Insulating housing for a 36 kV breaker contact; 6,000 a year. Millimetres from the contact's axis and the rear mounting face; + is the busbar side.

- Mouth at 660. Clear bore 190 to 480, then 140 to 356.
- Mounting faces at 538, facing forward, and 0, facing back. Each holds three M12 inserts, 26×34, at 120 pitch: front row at +365, rear at −173.
- Contact seat at 236, on inserts 45×52 on the axis and 26×34 at +45.
- A live bar, 80×10, lies there, ending at +285. Its four terminal holes for M12 are at +225 and +265, 20 to each side; leave room for bolts and a socket from behind.
- A live screen is buried from 281 to 403, radii 92 to 96. Three 4 mm wires, at ±60° and 180°, leave the axial insert at 202 and rise to it at radius 89.5. Cover all by 8. Three epoxy pins, tapering from 6 to 5 mm, centre the screen on the chamber's core at 342, at the same angles; their feet show in the bore.
- Neighbours at 300 pitch: close the wall, with 320 air path between bars.
- Creepage to earthed inserts 810.
- 10 kN sideways at the seat.

One casting in silica-filled epoxy, gelled under pressure, buries the metal without air and makes wall and socket together.

The tube is 236 mm across. Its 160 mm chamber leaves 38 mm of wall, enough for the screen with 22 mm outside it. A 27 mm cross wall, with a boss behind, holds the contact's insert. The pedestal stops 1 mm below the seat, so the bar rests on metal.

A Z flange joins the two mounting faces. Its plates are 21 mm thick at the edges, with half-lapped sides for the neighbours and a round bead over each row of inserts. Cheeks 12 mm thick run out to 357 mm, past the bar's end, and force the air path to about 330 mm.

The mould parts on the tube's mid-plane, so the sheds taper from 8 to 4 mm and the front plate rises to a ridge there. Cores form the mouth, rear skirt and shroud, with half a degree of draft. Slides drawn along the axis carry the mounting inserts' pins and form the outer rear pads, which stand about 3 mm proud and would lock in the mould's halves. Creepage, about 825 mm by estimate, is to be measured.

The part in build123d (millimetres):

```python
"""Body."""

from math import hypot, radians, tan
from build123d import *
from build123d.topology import SkipClean, topo_explore_connected_faces

HEIGHT, TUBE_R, MOUTH_R, LIP_R = 660, 118, 108, 4
SHED_OUT, SHED_ROOT, SHED_TIP, SHED_PITCH = 17, 8, 4, 18
SHED_BLEND, SHED_SINK = 3, 0.2  # root radius, and how far it runs into the wall
SHED_BANDS = [(572, 5), (409, 3), (56, 3)]  # lowest shed, count
BLEND_R, SHROUD_BLEND_R, EDGE_R, ROOT_R, DRAFT = 12, 7, 3, 2, 2
CHAMBER_R, CHAMBER_Z, FLARE_Z = 80, 420, 465  # contact chamber and its lead-in
WALL_Z, SKIRT_Z, SKIRT_R, CORE_DRAFT, CORE_R = 215, 188, 105, 0.5, 5  # cross wall and the skirt behind it
SEAT_Z, SEAT_W, SEAT_L, SEAT_PROUD, BAR_SCREW_X = 236, 72, 106, 1, 45  # pedestal under the bar
BOSS_Z = 170  # boss over the contact insert's buried end
SLOT_W, SLOT_H, SLOT_Z = 100, 42, 243  # way out for the bar
NECK_END, NECK_T = 138, 6  # neck round the slot, for 810 of creepage
PHASE_PITCH, LAP, LAP_PLAY = 300, 10, 1
LAND_Z, UPPER_END, LOWER_END = 538, 385, -199
FRONT_SKIN, LAP_SKIN, BACK_SKIN = (LAND_Z, -14, 24), (528, 1, 14), (517, 17, 3)
FRONT_RIDGE, BACK_RIDGE = (550, -18, 29), (512, 21, 0.5)  # the skins at the parting line
RIDGE_HALF, RAMP_X, RAMP_FOOT_X = 142, 330, 342
UPPER_ROW_X, LOWER_ROW_X, INSERT_PITCH = 365, -173, 120
BEAD_R, BEAD_H, BEAD_ROOT = 16, 26, 10
PAD_R, PAD_H = 23, 7
SHROUD_Z, SHROUD_W, SHROUD_H, SHROUD_END, SHROUD_WALL = 236, 158, 205, 357, 12
ROOF_END, ROOF_CROWN, CROWN_R, COVE_R = 245, 4.5, 150, 2.5
RIB_X, RIB_COUNT = 176, 3
SHELF_GAP, SHELF_T, SHELF_W, SHELF_END = 87, 7, 112, 232
LOWER_SHELF_END = 205  # lets the terminal's bolts and a socket pass
INSERT = (26, 34, 12, 1.75, 25, 29, 3)
CONTACT_INSERT = (45, 52, 16, 2, 34, 40, 5)
COLLAR, COLLAR_STEP, GROOVE_W, GROOVE_DEPTH = 4, 3, 9, 1
SCREEN_R, SCREEN_T, SCREEN_Z, SCREEN_H = 94, 0.6, 285, 114
MESH_HOLE, MESH_PITCH, MESH_ROWS, MESH_COLUMNS = 10, 12, 8, 48
MESH_Z = (SCREEN_H - (MESH_ROWS - 1) * MESH_PITCH) / 2
HOOP_ARCS = 3 * MESH_COLUMNS  # arcs round the screen and its rings; their butt seams are drawn shut
WIRE_D, WIRE_BED = 4, 0.03  # rings bed on the sheet's rims, and leads on its inner face
LEAD_Z, LEAD_BEND, LEAD_SOCKET, LEAD_JOGGLE, LEAD_LAP = 202, 15, 8, 8, 12
LEAD_R, LEAD_LAP_R = SCREEN_R - WIRE_D - 0.5, SCREEN_R - (SCREEN_T + WIRE_D) / 2 + WIRE_BED  # inside the ring, then out to the sheet
SPACER_D, SPACER_FOOT_D, SPACER_L, PEG_D, PEG_L = 6, 5, 14.5, 3, 2  # each foot is 0.1 tight on the core
JOINT_PLAY = 0.1  # for solder and glue
LEAD_PLACES = [Rot(0, 0, 60 + 120 * i) for i in range(3)]  # astride the bar slot
BOTTOM = (Align.CENTER, Align.CENTER, Align.MIN)
TOP = (Align.CENTER, Align.CENTER, Align.MAX)
SHROUD_PLANE = Plane((0, 0, SHROUD_Z), x_dir=(0, 1, 0), z_dir=(1, 0, 0))
ROW = (-INSERT_PITCH, 0, INSERT_PITCH)
UPPER_PLACES = [Pos(UPPER_ROW_X, y, LAND_Z) for y in ROW]
LOWER_PLACES = [Pos(LOWER_ROW_X, y, 0) * Rot(180, 0, 0) for y in ROW]
INSERT_PLACES = [*UPPER_PLACES, *LOWER_PLACES, Pos(BAR_SCREW_X, 0, SEAT_Z)]
RING_PLACES = [Pos(0, 0, SCREEN_Z + z) for z in (WIRE_BED - WIRE_D / 2, SCREEN_H + WIRE_D / 2 - WIRE_BED)]
LEAD_PATH = [(CONTACT_INSERT[0] / 2 - COLLAR_STEP - LEAD_SOCKET, LEAD_Z), (LEAD_R, LEAD_Z), (LEAD_R, SCREEN_Z),
             (LEAD_LAP_R, SCREEN_Z + LEAD_JOGGLE), (LEAD_LAP_R, SCREEN_Z + LEAD_JOGGLE + LEAD_LAP)]
EYE_PLACES = [place * Pos(SCREEN_R - SCREEN_T / 2, 0, SCREEN_H / 2) * Rot(0, 90, 0) for place in LEAD_PLACES]
SPACER_PLACES = [Pos(0, 0, SCREEN_Z) * place for place in EYE_PLACES]


def zed(y, front, back, front_r=BLEND_R, back_r=BLEND_R, end_r=0):
    """The flange's section at y, between two skins, with the radius of each skin's inside corner and of its ends."""
    with BuildSketch(Plane.XZ.offset(-y)) as section:
        skins = [[(UPPER_END, upper), (web, upper), (web, lower), (LOWER_END, lower)] for upper, web, lower in (front, back)]
        Polygon(*skins[0], *skins[1][::-1], align=None)
        for corner, radius in ((skins[0][1], LIP_R), (skins[0][2], front_r), (skins[1][1], back_r), (skins[1][2], LIP_R)):
            fillet(section.vertices().sort_by_distance(corner)[0], radius)
        if end_r:
            fillet([corner for end in (0, -1) for corner in section.vertices().group_by(Axis.X)[end]], end_r)
    return section.sketch


def flange():
    """Two plates and the web between them, with opposite half laps for the neighbouring phases."""
    side = (PHASE_PITCH - LAP) / 2
    with BuildPart() as swell:  # draft from the parting line, ramped down to the flat land
        loft([zed(y, *skins, end_r=EDGE_R / 2) for y, skins in (
            (-RIDGE_HALF, (FRONT_SKIN, BACK_SKIN)),
            (0, (FRONT_RIDGE, BACK_RIDGE, 2 * BLEND_R, 2 * BLEND_R)),
            (RIDGE_HALF, (FRONT_SKIN, BACK_SKIN)))], ruled=True)
        with Locations((RAMP_X, 0, LAND_Z)), Locations((0, 0, 0), (UPPER_ROW_X - RAMP_X, 0, -2 * EDGE_R)):
            Box(UPPER_END, PHASE_PITCH, BEAD_H, align=(Align.MIN, Align.CENTER, Align.MIN), mode=Mode.SUBTRACT)
        with BuildSketch(Plane.YZ.offset(RAMP_X)) as gable:
            Polygon((-RIDGE_HALF, LAND_Z), (RIDGE_HALF, LAND_Z), (0, FRONT_RIDGE[0]), align=None)
        loft([gable.sketch.face(), Vertex(RAMP_FOOT_X, 0, LAND_Z)], ruled=True)
    with BuildPart() as plates:
        extrude(zed(0, FRONT_SKIN, BACK_SKIN), side, both=True)
        extrude(zed(-side, FRONT_SKIN, LAP_SKIN, back_r=LIP_R), LAP - LAP_PLAY, dir=(0, -1, 0))
        under_lap = (LAP_SKIN[0] - LAP_PLAY, LAP_SKIN[1] + LAP_PLAY, LAP_SKIN[2] - LAP_PLAY)
        extrude(zed(side, under_lap, BACK_SKIN, front_r=LIP_R), LAP - LAP_PLAY, dir=(0, 1, 0))
        fillet(sharp_edges(plates.part), EDGE_R)
        add(swell.part)
    return plates.part


def sharp_edges(part, inside=False):
    """The sharp outside edges of a part, or its sharp inside corners."""
    sharp = []
    for edge in part.edges():
        point = edge @ 0.5
        a, b = (Face(face).normal_at(point) for face in topo_explore_connected_faces(edge, part))
        if a.dot(b) < 0.5 and part.solid().is_inside(point + (a - b) / 10) == inside:
            sharp.append(edge)
    return sharp


def bead():
    """The round rib that buries a row of inserts, rooted in a plate whose face is z = 0."""
    with BuildPart() as half:
        with BuildSketch(Plane.XZ) as section, Locations((0, -BEAD_ROOT)):
            Rectangle(BEAD_R, BEAD_ROOT + BEAD_H, align=Align.MIN)
            fillet(section.vertices().sort_by_distance((BEAD_R, BEAD_H))[0], BEAD_R - 1)
        revolve(axis=Axis.Z)
        extrude(section.sketch, INSERT_PITCH + BEAD_R, dir=(0, 1, 0))
        mirror(about=Plane.YZ)
    with BuildPart() as rib:
        add(Pos(0, -INSERT_PITCH, 0) * Rot(DRAFT, 0, 0) * half.part)
        split(bisect_by=Plane.XZ)
        mirror(about=Plane.XZ)
    return rib.part


def shed():
    """Section of a shed or rib that stands out along +x from a wall at x = 0."""
    with BuildSketch() as section:
        with BuildLine():
            tip = SHED_OUT - SHED_TIP / 2
            flank = Polyline((-SHED_TIP / 2, 0), (-SHED_TIP / 2, SHED_ROOT), (-SHED_SINK, SHED_ROOT), (-SHED_SINK, SHED_ROOT / 2), (tip, SHED_TIP / 2))
            mirror(flank, Plane.XZ)
            TangentArc((tip, SHED_TIP / 2), (tip, -SHED_TIP / 2), tangent=flank % 1)
        make_face()
        fillet(section.vertices().sort_by_distance((0, 0)).filter_by(lambda v: abs(abs(v.Y) - SHED_ROOT / 2) < 0.01), SHED_BLEND)
    return section.sketch


def crowned(width, height, crown):
    """A section of the shroud: flat sides, with top and bottom drafted from a soft ridge."""
    with BuildSketch() as section:
        w, h = width / 2, height / 2
        Polygon((w, -h), (w, h), (0, h + crown), (-w, h), (-w, -h), (0, -h - crown), align=None)
        fillet(section.vertices().group_by(Axis.X)[1], CROWN_R)
    return section.sketch


def shroud():
    """Two cheeks, with a shorter roof and floor."""
    with BuildPart() as box:
        extrude(SHROUD_PLANE * crowned(SHROUD_W, SHROUD_H, ROOF_CROWN), SHROUD_END)
        for height, depth in ((SHROUD_H - 2 * SHROUD_WALL, SHROUD_END), (2 * SHROUD_H, SHROUD_END - ROOF_END)):
            with BuildSketch(SHROUD_PLANE.offset(SHROUD_END)):
                Rectangle(SHROUD_W - 2 * SHROUD_WALL, height)
            extrude(amount=-depth, taper=CORE_DRAFT, mode=Mode.SUBTRACT)
        fillet([edge for edge in sharp_edges(box.part) if edge.center().X > 1], EDGE_R)
        fillet([edge for edge in sharp_edges(box.part, inside=True) if edge.length > TUBE_R], COVE_R)
    return box.part


def shroud_rib():
    """A rib over the roof and under the floor, which runs out into the cheeks."""
    width = SHROUD_W - 2 * (SHED_OUT + SHED_SINK)
    crown = ROOF_CROWN * width / SHROUD_W
    with BuildSketch(SHROUD_PLANE) as root:
        add(crowned(width, SHROUD_H + 2 * (ROOF_CROWN - crown), crown))
        fillet(root.vertices().filter_by(lambda v: abs(v.X) > width / 4), EDGE_R)
    with BuildPart() as rib:
        sweep(Pos(0, width / 2, SHROUD_Z) * Rot(0, 0, 90) * shed(), root.sketch.wire())
        with Locations((0, 0, SHROUD_Z)):
            Box(SHED_PITCH, SHROUD_W, SHROUD_H - SHROUD_WALL, mode=Mode.SUBTRACT)
    return rib.part


def shelf(end):
    """A barrier plate that stands out from the tube, free of the cheeks."""
    with BuildPart() as plate:
        with BuildSketch(Plane.YZ.offset(end)):
            Rectangle(SHELF_W, SHELF_T)
        extrude(amount=CHAMBER_R - end, taper=-CORE_DRAFT)
        fillet(plate.edges().filter_by(lambda e: e.center().X > TUBE_R), EDGE_R)
    return plate.part


def roots(part, y):
    """The upright edges at which a wall meets the tube, about y to each side."""
    lines = part.edges().filter_by(lambda e: abs((e @ 1 - e @ 0).Z) > SHROUD_H / 2)
    return [e for e in lines if abs(hypot(e.center().X, e.center().Y) - TUBE_R) < 0.01 and abs(abs(e.center().Y) - y) < 2]


def insert_blank(size):
    """A slug below z = 0, its knurl not drawn, with a sealing collar, an anchor groove and a rounded end."""
    d, length, *_, end_r = size
    with BuildPart() as blank:
        with BuildSketch(Plane.XZ) as section:
            Rectangle(d / 2 - COLLAR_STEP, length, align=(Align.MIN, Align.MAX))
            fillet(section.vertices().sort_by_distance((d, -length))[0], end_r)
            Rectangle(d / 2, COLLAR, align=(Align.MIN, Align.MAX))
            with Locations((d / 2 - COLLAR_STEP, -COLLAR)):
                Rectangle(GROOVE_DEPTH, GROOVE_W, align=Align.MAX, mode=Mode.SUBTRACT)
        revolve(axis=Axis.Z)
    return blank.part


def hoop(section):
    """A thin section rolled to the screen's radius, in short true arcs."""
    with BuildPart() as arc:
        revolve((Plane.XZ * Pos(SCREEN_R, 0) * section).faces(), Axis.Z, 360 / HOOP_ARCS)
    with SkipClean(), BuildPart() as rolled:
        with Locations([Rot(0, 0, 360 * i / HOOP_ARCS) for i in range(HOOP_ARCS)]):
            add(arc.part, clean=False)
    return rolled.part


def make_screen():
    sheet = hoop(Rectangle(SCREEN_T, SCREEN_H, align=(Align.CENTER, Align.MIN)))
    opening = Cylinder(MESH_HOLE / 2, MESH_HOLE, rotation=(0, 90, 0))
    eye = Cylinder((PEG_D + JOINT_PLAY) / 2, PEG_L)
    with SkipClean(), BuildPart() as screen:
        add(sheet, clean=False)
        with PolarLocations(SCREEN_R, MESH_COLUMNS, 180 / MESH_COLUMNS):
            with Locations([(0, 0, MESH_Z + row * MESH_PITCH) for row in range(MESH_ROWS)]):
                add(opening, clean=False, mode=Mode.SUBTRACT)
        with Locations(EYE_PLACES):
            add(eye, clean=False, mode=Mode.SUBTRACT)
    return screen.part


def make_screen_ring():
    return hoop(Circle(WIRE_D / 2))


def make_screen_lead(play=0):
    with BuildPart() as lead:
        with BuildLine(Plane.XZ):
            FilletPolyline(*LEAD_PATH, radius=LEAD_BEND)
        with BuildSketch(Plane.YZ.offset(LEAD_PATH[0][0])), Locations((0, LEAD_Z)):
            Circle((WIRE_D + play) / 2)
        sweep()
    return lead.part


def make_screen_spacer(play=0):
    """An epoxy pin on the screen's field-free side: its peg is glued into the screen, and its foot bears on the core."""
    with BuildPart() as spacer:
        with Locations((0, 0, -SPACER_L)):
            Cone(SPACER_FOOT_D / 2, SPACER_D / 2, SPACER_L + play, align=BOTTOM)
        Cylinder((PEG_D + play) / 2, PEG_L, align=BOTTOM)
    return spacer.part


rib, insert_room = shroud_rib(), insert_blank(INSERT)
screen_set = [Pos(0, 0, SEAT_Z) * insert_blank(CONTACT_INSERT), *(place * make_screen_lead(JOINT_PLAY) for place in LEAD_PLACES),
              *(place * make_screen_spacer(JOINT_PLAY) for place in SPACER_PLACES),
              *(place * make_screen_ring() for place in RING_PLACES), Pos(0, 0, SCREEN_Z) * make_screen()]
with BuildPart() as ring:
    revolve((Plane.XZ * Pos(TUBE_R, 0) * shed()).faces(), Axis.Z)
with BuildPart() as body:
    # Tube, shroud and flange, blended where they meet
    with Locations(Pos(0, 0, -2 * BLEND_R) * Rot(0, 0, 180)):
        Cylinder(TUBE_R, HEIGHT + 2 * BLEND_R, align=BOTTOM)
    add(shroud())
    fillet(roots(body.part, SHROUD_W / 2), SHROUD_BLEND_R)
    fillet(roots(body.part, SHROUD_W / 2 - SHROUD_WALL - ROOT_R), ROOT_R)
    add(flange())
    fillet(roots(body.part, TUBE_R), BLEND_R)
    split(bisect_by=Plane.XY)

    # Sheds and ribs
    with Locations([Pos(0, 0, z + i * SHED_PITCH) * Rot(0, 0, 180) for z, count in SHED_BANDS for i in range(count)]):
        add(ring.part)
    with Locations([(RIB_X + i * SHED_PITCH, 0, 0) for i in range(RIB_COUNT)]):
        add(rib)

    # Barrier shelves above and below the bar
    for side, end in ((1, SHELF_END), (-1, LOWER_SHELF_END)):
        add(Pos(0, 0, SHROUD_Z + side * (SHELF_GAP + SHELF_T) / 2) * shelf(end))
        fillet(body.edges(Select.NEW), EDGE_R)

    # Beads behind the inserts, and a flat pad round each lower one
    for place in (Pos(UPPER_ROW_X, 0, BACK_SKIN[0]) * Rot(180, 0, 0), Pos(LOWER_ROW_X, 0, FRONT_SKIN[2])):
        add(place * bead())
        fillet(body.edges(Select.NEW), ROOT_R)
    with Locations(LOWER_PLACES):
        Cone(PAD_R + 1, PAD_R, PAD_H, align=TOP)

    # Mouth, contact chamber and rear skirt
    draft = tan(radians(CORE_DRAFT))
    with BuildSketch(Plane.XZ) as cores:
        Polygon((0, WALL_Z), (CHAMBER_R - draft * (CHAMBER_Z - WALL_Z), WALL_Z), (CHAMBER_R, CHAMBER_Z),
                (MOUTH_R - draft * (HEIGHT - FLARE_Z), FLARE_Z), (MOUTH_R, HEIGHT), (0, HEIGHT), align=None)
        Polygon((0, 0), (SKIRT_R, 0), (SKIRT_R - draft * SKIRT_Z, SKIRT_Z), (SEAT_W / 2, SKIRT_Z),
                (SEAT_W / 2 - CORE_R, BOSS_Z), (0, BOSS_Z), align=None)
        fillet(cores.vertices().filter_by(lambda v: v.X > 1 and 1 < v.Y < HEIGHT - 1), CORE_R)
    revolve(axis=Axis.Z, mode=Mode.SUBTRACT)
    fillet(body.faces().filter_by(Plane.XY).sort_by(Axis.Z)[-1].edges(), LIP_R)
    fillet(body.edges().filter_by(GeomType.CIRCLE).filter_by(lambda e: abs(e.radius - SKIRT_R) < 0.01 and e.center().Z < 1), EDGE_R)

    # Neck, bar slot and pedestal
    with BuildSketch(Plane.YZ.offset(NECK_END)), Locations((0, SLOT_Z)):
        RectangleRounded(SLOT_W + 2 * NECK_T, SLOT_H + 2 * NECK_T, BLEND_R + NECK_T)
    extrude(amount=CHAMBER_R - NECK_END, taper=-CORE_DRAFT)
    fillet(body.edges(Select.NEW), ROOT_R)
    with BuildSketch(Plane.YZ.offset(NECK_END)), Locations((0, SLOT_Z)):
        RectangleRounded(SLOT_W, SLOT_H, BLEND_R)
    extrude(amount=BAR_SCREW_X - NECK_END, taper=CORE_DRAFT, mode=Mode.SUBTRACT)
    fillet(body.edges().filter_by(lambda e: abs(e.center().X - NECK_END) < 0.01), ROOT_R)
    with BuildSketch(Plane.XY.offset(WALL_Z)):
        SlotCenterPoint(((SEAT_L - SEAT_W) / 2, 0), (0, 0), SEAT_W)
    extrude(amount=SEAT_Z - SEAT_PROUD - WALL_Z, taper=DRAFT)
    fillet(body.edges(Select.LAST).filter_by(Plane.XY), EDGE_R)

    # Room of the cast-in pieces; that of each lead and peg has the size of its hole
    with Locations(INSERT_PLACES):
        add(insert_room, mode=Mode.SUBTRACT)
    with SkipClean():
        for metal in screen_set:
            add(metal, clean=False, mode=Mode.SUBTRACT)

result = body.part
```
